A carriage slides on two parallel 6 mm rods, hardened and ground, 68 mm apart. Ball bushings on one rod guide it; this part runs on the other and only keeps the carriage from turning about the first, against a roll drive's peak torque of 0.8 N m. It sits in a 9 mm hole in the carriage's 6.35 mm plate and slides at 19 mm/s in a dry laboratory. At the ends of travel, fixed plates come within 13 mm below and 22 mm above the carriage's top face, and 2 mm nearer when a hard stop squeezes the buffers there. Two are needed a year.

The load is light: 0.8 N m / 68 mm = 12 N. Over a bore 6 mm wide and 15 mm long that is 0.13 MPa, so a plain greased bush does the job and a second set of ball bushings would add nothing. Phosphor bronze runs well on a hardened rod.

The outside is 9.04 mm, a 0.04 mm press fit in the plate. Pressing closes the bore by about 0.02 mm, so I bore it to 6.07 mm and keep 0.05 mm of play. The other rod does the guiding, and this play helps the two not to fight.

The body reaches 10 mm below the plate's top face, which leaves 3 mm to the fixed plate at full travel, and 1 mm when the buffer is squeezed. A 14 mm flange, 5 mm high, stops it at the right depth and lengthens the bore. The flange has two shallow grooves. Both ends of the bore have a lead-in for the rod.

CAD program (FreeCAD, mm):

```python
"""Short bush."""

import FreeCAD as App
import Part
from FreeCAD import Vector

LEAD_IN = 0.3
BUSH_PRESS = 0.04
ROD_D = 6
BUSH_D, BUSH_FLANGE, BUSH_FLANGE_T = 9, 14, 5
BUSH_UNDER = 10  # the short bush's length below the carriage's top


def stepped(*steps, edge=LEAD_IN):
    """Outline (radius, z) of a turned piece from its steps (diameter, z0, z1), with every outer corner chamfered."""
    points = []
    for k, (d, z0, z1) in enumerate(steps):
        r = d / 2
        below = steps[k - 1][0] / 2 if k else 0
        above = steps[k + 1][0] / 2 if k + 1 < len(steps) else 0
        points += [(r - edge, z0), (r, z0 + edge)] if r - below > edge else [(r, z0)]
        points += [(r, z1 - edge), (r - edge, z1)] if r - above > edge else [(r, z1)]
    return points


def half_section(outline):
    points = [(0, outline[0][1]), *outline, (0, outline[-1][1]), (0, outline[0][1])]
    return Part.Face(Part.makePolygon([Vector(r, 0, z) for r, z in points]))


def turned(outline):
    return half_section(outline).revolve(Vector(0, 0, 0), Vector(0, 0, 1), 360)


def through_bore(d, z0, z1):
    r = d / 2
    return turned([(r + LEAD_IN, z0), (r, z0 + LEAD_IN), (r, z1 - LEAD_IN), (r + LEAD_IN, z1)])


def groove(z):
    base = Vector(0, 0, z - GROOVE_W / 2)
    outer = Part.makeCylinder(BUSH_FLANGE / 2 + GROOVE_DEPTH, GROOVE_W, base)
    return outer.cut(Part.makeCylinder(BUSH_FLANGE / 2 - GROOVE_DEPTH, GROOVE_W, base))


BUSH_BORE = ROD_D + 0.07
GROOVE_W, GROOVE_DEPTH = 0.5, 0.4
BUSH_GROOVES = [BUSH_FLANGE_T * k / 3 for k in (1, 2)]
SHORT_BUSH = stepped((BUSH_D + BUSH_PRESS, -BUSH_UNDER, 0), (BUSH_FLANGE, 0, BUSH_FLANGE_T))

part = turned(SHORT_BUSH)
for z in BUSH_GROOVES:
    part = part.cut(groove(z))
part = part.cut(through_bore(BUSH_BORE, -BUSH_UNDER, BUSH_FLANGE_T))

result = part
Part.show(result)
```
